This side plate keeps an upright bracket square on a welding table, and lets accessories be bolted to its side at any angle from level to vertical.

The datum is the corner where the bracket's front face meets the table. Against the plate's inner face stand a back, 15 mm thick and 300 mm high, flush with the front, and a foot, 15 mm thick, that ends 175 mm behind the front.

An accessory pivots on a bolt 50 mm behind the front and 50 mm up. A second bolt, 100 mm from the first, locks it anywhere through 90°. Two more fixing points belong straight above the pivot, 200 and 250 mm up. Bores are 28 mm. The bolts enter from outside, grip 29.1 to 31 mm including a 15 mm accessory, carry a rubber ring 28.7 mm across, and spread balls to 35 mm across inside.

Work is pushed against the bracket by hand, about 100 N at the top. 400 a year.

Squareness comes from the order of work. The plate is laser cut from S355 with stock on its edges, welded to back and foot, stress relieved and only then milled, so weld distortion is cut away.

It is 15 mm thick, which with the accessory gives a 30 mm grip. It stands 300 mm high and runs 175 mm back, so it supports the back and the foot over their full length.

A 28 mm bore takes the pivot bolt, and an arc slot of 100 mm radius round it takes the locking bolt through 90°. The rim follows the slot at 125 mm radius, then runs up in a straight line 30° off vertical. This leaves 11 mm of metal outside both the slot and the top bore, and drops the corner that carries nothing.

Balls spread behind the pivot bore stay 17.5 mm above the foot. They bear on 2 mm chamfers inside, and 1 mm chamfers outside lead the rings in. The finish is blackened.

The part in build123d (millimetres):

```python
"""Right gusset, lying on its inner face: x runs back from the bracket's front, y up from the table."""

from math import cos, radians, sin
from build123d import *

BORE, PITCH, PLATE, SINK = 28, 100, 15, 1
BALL_SEAT = 2  # the chamfer behind each bore and slot, on which a bolt's balls bear
STEP, MARGIN = PITCH / 2, PITCH / 4
SWING = PITCH + MARGIN  # rim round an arc slot
ANGLE_H = 300
ANGLE_FOOT = STEP + SWING
SLANT = 30


def sink(plate):
    """Chamfers the bores and slots of the open plate: a lead-in for the bolts' rings, and behind it the seat for their balls."""
    for side, size in (-1, SINK), (0, BALL_SEAT):
        chamfer(plate.faces().sort_by(Axis.Z)[side].inner_wires().edges(), size)


tangent = (STEP + SWING * cos(radians(SLANT)), STEP + SWING * sin(radians(SLANT)))
with BuildPart() as p:
    with BuildSketch():
        with BuildLine():
            Polyline(tangent, (STEP, ANGLE_H), (0, ANGLE_H), (0, 0), (ANGLE_FOOT, 0), (ANGLE_FOOT, STEP))
            CenterArc((STEP, STEP), SWING, 0, SLANT)
        make_face()
        with Locations((STEP, STEP), (STEP, ANGLE_H - PITCH), (STEP, ANGLE_H - STEP)):
            Circle(BORE / 2, mode=Mode.SUBTRACT)
        with Locations((STEP, STEP)):
            SlotArc(Edge.make_circle(PITCH, start_angle=0, end_angle=90), BORE, mode=Mode.SUBTRACT)
    extrude(amount=PLATE)
    sink(p)

result = p.part
```
